Needed: 3,200 a year, eight for each tabletop press. Each carries one plastic wheel on which the press bed rolls.

Datum: the inner face of a 4 mm steel rail web, with an 11 mm hole for the axle.
- Outside the web come a 2 mm washer and an M10 domed nut with 13 mm of thread depth.
- The wheel has a 12 mm bore and is 16 mm wide. Its near face runs 45 mm in from the datum.
- It must turn freely and be replaceable.
- A stop under the bed passes over the axle between 30 and 42 mm from the datum, 13 mm above the axle's centre.
- Load: at most 50 N on the wheel, turning slowly and not often.
- The nut must be tightened with the wheel's side hard to reach, and the axle must not turn with it.
- Damp air, no regular oiling.

The wheel stands 45 mm off the rail, so the axle needs a long spacer and something to hold while the nut is tightened. Hexagon bar of 17 mm gives both: its full section is left for 45 mm and takes a spanner anywhere. Its corners reach 9.8 mm from the centre, 3 mm under the passing stop.

At 3,200 a year turning time counts, so the steel is free-cutting 11SMnPb30, zinc plated against damp. The outer end is M10, 16 mm long. After web and washer, 10 mm enter the nut, which doesn't bottom.

The wheel runs on an 11.8 mm journal, 0.2 mm under its bore, between the hexagon's end and a 9 mm clip in a groove. The seat is 16.5 mm long, so the wheel keeps 0.5 mm of end play. Both ends have 1 mm chamfers. The 50 N at 53 mm is only 2.7 N m on the clamped shoulder.

The part in CadQuery (millimetres):

```python
"""Stub axle. The shoulder that meets the rail on z = 0, the M10 end below it."""

import math

import cadquery as cq

WHEEL_W = 16
WHEEL_BORE = 12
WHEEL_PLAY = 0.2
AXLE_AF, AXLE_HEX, AXLE_THREAD = 17, 45, 16  # the bed's stops pass between the wheels and the rails
AXLE_D, AXLE_SEAT, AXLE_TIP = WHEEL_BORE - WHEEL_PLAY, WHEEL_W + 0.5, 3
CLIP_D, CLIP_T = 9, 1.1  # DIN 6799 size 9

CLIP_Z = AXLE_HEX + AXLE_SEAT
AXLE_L = CLIP_Z + CLIP_T + AXLE_TIP

axle = (
    cq.Workplane("XY")
    .polygon(6, AXLE_AF / math.cos(math.pi / 6))
    .extrude(AXLE_HEX)
    .faces("<Z")
    .workplane()
    .circle(10 / 2)
    .extrude(AXLE_THREAD)
    .faces(">Z")
    .workplane()
    .circle(AXLE_D / 2)
    .extrude(AXLE_L - AXLE_HEX)
    .faces("<Z or >Z")
    .edges()
    .chamfer(1)
)

clip_groove = (
    cq.Workplane("XY", origin=(0, 0, CLIP_Z))
    .circle(AXLE_D)
    .circle(CLIP_D / 2)
    .extrude(CLIP_T + 0.05)
)

result = axle.cut(clip_groove)
```
